- One of two anchor points by which leaf chains lift a truck's carriage. 240 a year.
- Datum: the chain pin's axis, level and crosswise. The pin is 10 mm thick.
- The chain's clevis straddles the part with a slot 12.4 mm wide, closed 15 mm above the pin. Its cheeks extend 11 mm round the pin.
- The chain rises straight up, taking 8 mm in front of and behind the pin.
- The carriage's front plate is 111 mm ahead of the pin, its lower edge 6 mm below the pin's axis.
- A cross bar's underside is 57 mm above the pin, its rear edge 16 mm ahead of it.
- Pull: 10.5 kN upward, or 21 kN if the other chain goes slack.

The pull should go straight into the carriage, so the lug is a 12 mm S355 plate standing on edge, welded to both the cross bar's underside and the front plate. 12 mm fills the clevis's slot with 0.4 mm of play.

Only a short nose sticks out to the pin. It is 28 mm high, so it ends 14 mm above the pin, just inside the slot's 15. Beyond it the plate steps up to the bar 16 mm ahead of the pin, which leaves 8 mm to the chain.

With one chain slack, 21 kN on that 16 mm lever bends the nose with 336 N m. Over 12 x 28² / 6 = 1568 mm³ that is 214 MPa, below the yield of 355. The pin presses its hole with 175 MPa.

The outline is laser cut, and the 10.2 mm hole is drilled in a jig, so that both chains hang alike.

The part in FreeCAD (millimetres):

```python
"""Chain lug.

x runs ahead and z up. The chain pin's axis lies along y at x = 44, z = 838, and y is 0 in the middle of the plate.
"""

import FreeCAD as App
import Part
from FreeCAD import Vector

TAB_T = 12
RAIL_X = (-70, 30)
MAST_X = sum(RAIL_X) / 2
TREAD_D = 112
CHAIN_D = 16
CHAIN_R = (TREAD_D + CHAIN_D) / 2
FACE_X = (155, 170)
FACE_Z = (832, 1331)
CROSS_X = 60
CROSS_Z = (895, 1175)
CHAIN_PIN_Z = 838

x, z, top = MAST_X + CHAIN_R, CHAIN_PIN_Z, CROSS_Z[0]
corners = [
    (x - 14, z - 14),
    (CROSS_X, z - 14),
    (FACE_X[0], FACE_Z[0]),
    (FACE_X[0], top),
    (CROSS_X, top),
    (CROSS_X, z + 14),
    (x - 14, z + 14),
]
points = [Vector(u, -TAB_T / 2, v) for u, v in corners]
plate = Part.Face(Part.makePolygon(points + points[:1])).extrude(Vector(0, TAB_T, 0))

# The two corners round the chain pin
nose = [
    e for e in plate.Edges
    if abs(e.CenterOfMass.x - (x - 14)) < 0.01 and abs(e.CenterOfMass.y) < 0.01
]
plate = plate.makeFillet(12, nose)

pin_hole = Part.makeCylinder(10.2 / 2, 2 * TAB_T, Vector(x, -TAB_T, z), Vector(0, 1, 0))

result = plate.cut(pin_hole)
Part.show(result)
```
